- Function: holds down the flange of a clear dome on the front of a camera housing, and protects its edge.
- Datum: the dome's centre on the housing's flat front.
- Dome: 88 mm across, with a flange 102 mm across and 2.5 mm thick. The flange is also bonded to the housing.
- Housing: four M3 inserts, 6 mm deep, at 47 mm to each side and 43 mm up and down.
- Room on the front: 75 mm to each side, 68 mm up, 88 mm down.
- Someone wiping the dome may pull on it with 50 N.
- Outdoors on a boat, in full sun and salt spray.
- 12 wanted each year.

Twelve rings a year don't pay for a mould, so this one is printed, in ASA because it stands sunlight. It lies on its front face, so the recess for the flange opens upward and needs no support.

The ring is 124 × 116 mm with 28 mm corners, and 5.5 mm thick. A recess 104 mm across and 2.5 mm deep takes the flange, and leaves a 3 mm lip over it. The lip's opening is 90 mm, which clears the dome by 1 mm all round and still covers 6 mm of flange.

If the 50 N pull lands on a quarter of the ring, about 75 mm, the lip sees 50 / 75 × 7 / 1.5 = 3 MPa. The four 3.4 mm holes lie in the corners, where about 10 mm of material separates them from the recess.

The part in FreeCAD (millimetres):

```python
"""Camera bezel."""

import FreeCAD as App
import Part
from FreeCAD import Vector

SIDES = (-1, 1)
CLEAR = {3: 3.4, 4: 4.5, 5: 5.5, 6: 6.6, 8: 9}  # clearance holes


def corners(x, y):
    return [(i * x, j * y) for i in SIDES for j in SIDES]


DOME_D = 88
DOME_WALL = 2.5
DOME_FLANGE = 102
BEZEL = (124, 116, 3)
BEZEL_SCREWS = corners(47, 43)

height = BEZEL[2] + DOME_WALL
bezel = Part.makeBox(BEZEL[0], BEZEL[1], height, Vector(-BEZEL[0] / 2, -BEZEL[1] / 2, 0))
upright = [e for e in bezel.Edges if abs(e.CenterOfMass.z - height / 2) < 1e-6]
bezel = bezel.makeFillet(28, upright)

cutters = [
    Part.makeCylinder(DOME_D / 2 + 1, height + 2, Vector(0, 0, -1)),
    Part.makeCylinder(DOME_FLANGE / 2 + 1, DOME_WALL, Vector(0, 0, 0)),
]
for x, y in BEZEL_SCREWS:
    cutters.append(Part.makeCylinder(CLEAR[3] / 2, height + 2, Vector(x, y, -1)))
for cutter in cutters:
    bezel = bezel.cut(cutter)

result = bezel.removeSplitter()
Part.show(result)
```
